- A skier flips this lever with a gloved finger to turn a knee support on (down) or off (up).
- Datum: its pivot, a fixed 3 mm pin; x forward, y up, z sideways from mid-width.
- The housing leaves 15 mm of width round the pivot. Outside, it is 20 mm wide, its front is at x = 8 and its top at y = 11, with an 11 mm corner radius. Behind the lever it is open to an upright 30 mm tube, whose front is at x = -9.
- A 3 mm trip rod has a hooked end lying across at x = -5.5, straight from z = 4.5 to 10; from the hook the rod runs down at z = 0. The lever holds its axis at y = 9.2 when on and lets it down to 3.0 when off. It presses down with 13 N, falling to 8.
- A sprung 6 mm ball at x = 1 rests with its centre at y = -7.5. It pushes up with 18 N, or 30 N when pressed down 1.4 mm, and must hold the lever at either end.
- End stops in the housing: a sill at y = -1.3 in front, a shelf at y = -2.1 behind.
- Outdoors at -20 °C; 14,000 a year.

One piece has to be finger pad, cam and detent, which points to a moulding; I use PA6-GF30, in red.

The cam is a 4 mm round lobe, 7.3 mm from the pivot. A 64 degree throw drops the trip rod 6.2 mm. In the on position the lobe rests just past centre, so the rod's own push holds it there. A 3 mm nib under the hub snaps over the ball, pressing it down 1.4 mm, and holds the lever at either end.

The 2.4 mm arm lands on the front sill when on, and the lobe on the rear shelf when off, so no extra stops are needed.

The pad is an oval plate, 22 mm wide and 20.4 high, curved back over the housing's corner. The hub is 14.6 mm wide, which leaves 0.2 mm each side, and its bore is 3.2 mm. The mould parts at z = 4.5, on the lobe's inner face, so lobe and nib both form without a slide.

The part in CadQuery (millimetres):

```python
"""Switch lever. Parted on the inner face of its lobe, which lies under the straight of the rod's end."""

import math
import cadquery as cq

RIGHT, LEFT = 1, -1
SIDES = (RIGHT, LEFT)
DRAFT = 1
TRIP_BEND = 4.5
LOBE_R, LOBE_ANGLE, LOBE_D, HUB_D, HUB_HALF = 7.3, 116, 4, 7, 7.3  # the lobe rests past centre under the rod's bent end
NIB_R = 4.5
NIB_ANGLE = -114
NIB_D = 3
SWITCH_PIN_D, PADDLE_W, ARM_T = 3, 22, 2.4
PADDLE = [(6.5, 11.6, 0.8), (7.9, 13.6, 1.2), (15, 7, 13), (15, -7.4, 1), (12.6, -7.4, 1), (12.6, 5.9, 10.6)]


def tan(angle):
    return math.tan(math.radians(angle))


def polar(radius, angle):
    return (radius * math.cos(math.radians(angle)), radius * math.sin(math.radians(angle)))


def rounded(corners):
    """A sketch with corners (x, y, radius)."""
    points = [(x, y) for x, y, _ in corners]
    sketch = cq.Sketch().polygon(points + points[:1])
    for x, y, radius in corners:
        sketch = sketch.reset().vertices(cq.selectors.NearestToPointSelector((x, y, 0))).fillet(radius)
    return sketch.reset()


def drawn(sketch, start, end, draft=DRAFT):
    """A moulded shape: the sketch at height start, narrowing toward height end."""
    shape = cq.Workplane("XY").placeSketch(sketch).extrude(abs(end - start), taper=draft)
    return (shape if end > start else shape.mirror("XY")).translate((0, 0, start))


def post(radius, start, end, draft=DRAFT):
    """A round boss or core pin that narrows from height start to height end."""
    length = abs(end - start)
    cone = cq.Solid.makeCone(
        radius, radius - length * tan(draft), length, cq.Vector(0, 0, start), cq.Vector(0, 0, end - start)
    )
    return cq.Workplane(obj=cone)


neck, parting = LOBE_D / 2 - 0.6, TRIP_BEND
lobe = (
    cq.Sketch()
    .push([polar(LOBE_R / 2, LOBE_ANGLE)])
    .rect(LOBE_R, 2 * neck, LOBE_ANGLE)
    .reset()
    .push([polar(LOBE_R, LOBE_ANGLE)])
    .circle(LOBE_D / 2)
    .reset()
    .clean()
)
nib = cq.Sketch().push([polar(NIB_R / 2, NIB_ANGLE)]).slot(NIB_R, NIB_D, NIB_ANGLE).reset()
arm = cq.Sketch().push([(13.6 / 2, 0)]).rect(13.6, ARM_T).reset()
web = cq.Sketch().polygon([(0, 0), (13.6, 0), (12.6, 6), (9.8, 9.6), (0, 0)])

paddle = rounded(PADDLE)
lever = drawn(paddle, parting, PADDLE_W / 2).union(drawn(paddle, parting, -PADDLE_W / 2))
top, foot = max(c[1] for c in PADDLE), min(c[1] for c in PADDLE)
oval = (  # the paddle is oval from the front
    cq.Workplane("YZ")
    .moveTo(top, -parting)
    .lineTo(top, parting)
    .ellipseArc((top - foot) / 2, PADDLE_W / 2 - parting, 0, 180, sense=1)
    .lineTo(foot, -parting)
    .ellipseArc((top - foot) / 2, PADDLE_W / 2 - parting, 180, 360, sense=1)
    .close()
    .extrude(2 * PADDLE_W)
)
lever = lever.intersect(oval)
for sketch in (lobe, web):
    lever = lever.union(drawn(sketch, parting, HUB_HALF, 0))
for s in SIDES:
    lever = lever.union(drawn(arm, parting, s * HUB_HALF))
    lever = lever.union(post(HUB_D / 2, parting, s * HUB_HALF))
lever = lever.union(drawn(nib, parting, -parting))
for s in SIDES:
    lever = lever.cut(post(SWITCH_PIN_D / 2 + 0.1, parting, s * HUB_HALF, -DRAFT / 2))

result = lever
```
